An end plate for the right side of a small operator's terminal. It closes an extruded case and keeps a sliding front panel from coming out.
- Case end: 100 mm high and 44 deep, walls 2 mm. The plate should cover it to the edges.
- M3 threads, 10 mm deep, in the case's end. Measured from the middle of the front edge (up, rearward): (-45.5, 19), (-45.5, 39.5), (45.5, 27), (45.5, 39.5).
- The panel's end stands 0.2 mm inside the case.
- Hands and sleeves brush along this side, so nothing may stand out and no corner may be sharp.
- Thickness at most 5 mm.
- It comes off whenever the panel is serviced.

A flat plate is enough: the panel only has to be stopped, not clamped, and the case itself is stiff. I laser-cut it from 5052-H32 sheet to the case's outline, 100 by 44 mm, with 1 mm radii on the corners. Those radii round only the outline, and alone would leave the rim of the outer face a square, laser-cut edge where hands brush along. So I break that rim by 0.3 mm all round.

The screws set the thickness. Their heads have to end flush, and a countersink 6.8 mm across over a 3.4 mm hole goes 1.7 mm deep. In 3 mm sheet that leaves 1.3 mm of straight hole under the cone; in 1.5 mm sheet the cone would break through. At the corners 0.8 mm of the face remains between the countersink and the broken rim.

Four screws are all that has to come out to draw the panel.

CAD program (build123d, mm):

```python
"""Right terminal side.

The origin is the middle of the inner face's front edge; x points out of the case's end, y up and z to the front, so rearward is negative.
"""

from functools import cache
from build123d import *

RIGHT = (1, 0, 0)
UP = (0, 0, 1)  # along z, the default of at(); on this plate up is y
CLEAR = {2.5: 2.9, 3: 3.4, 4: 4.5, 5: 5.5}  # clearance holes
SINK = {3: 6.8, 4: 9}  # countersinks for ISO 10642
PLATE = 3
RIM_BREAK = 0.3  # round the outer face, where hands brush along
TERMINAL_H = 50
TERMINAL_D = 44
TERMINAL_SCREWS = [(-45.5, -19), (-45.5, -39.5), (45.5, -27), (45.5, -39.5)]


def at(point, way=UP, across=None):
    """A place whose z points that way."""
    return Location(Plane(origin=point, z_dir=way, x_dir=across))


def flank(x):
    """Sketch in y and z; it is extruded to the right."""
    return Plane.YZ.offset(x).location


def about(half, middle=0):
    return (middle - half, middle + half)


def size(span):
    return abs(span[1] - span[0])


def pad(us, vs, radius=0, mode=Mode.ADD):
    """A rectangle in a sketch, from span to span."""
    with Locations((sum(us) / 2, sum(vs) / 2)):
        RectangleRounded(size(us), size(vs), radius, mode=mode) if radius else Rectangle(size(us), size(vs), mode=mode)


def holes(face, points, d, depth, sink=None, spot=None):
    """Holes into the face that looks that way; sink: across a 90 degree countersink; spot: a counterbore's (d, depth)."""
    sunk = dict(align=(Align.CENTER, Align.CENTER, Align.MAX), mode=Mode.SUBTRACT)
    with Locations(*[at(p, face) for p in points]):
        Cylinder(d / 2, depth, **sunk)
        if sink:
            Cone(d / 2, sink / 2, (sink - d) / 2, **sunk)
        if spot:
            Cylinder(spot[0] / 2, spot[1], **sunk)


def on_x(x, points):
    return [(x, y, z) for y, z in points]


@cache
def make_right_terminal_side():
    with BuildPart() as side:
        with BuildSketch(flank(0)):
            pad(about(TERMINAL_H), (-TERMINAL_D, 0), 1)
        extrude(amount=PLATE)
        chamfer(side.edges().group_by(Axis.X)[-1], RIM_BREAK)
        holes(RIGHT, on_x(PLATE, TERMINAL_SCREWS), CLEAR[3], PLATE, sink=SINK[3])
    return side.part


result = make_right_terminal_side()
```
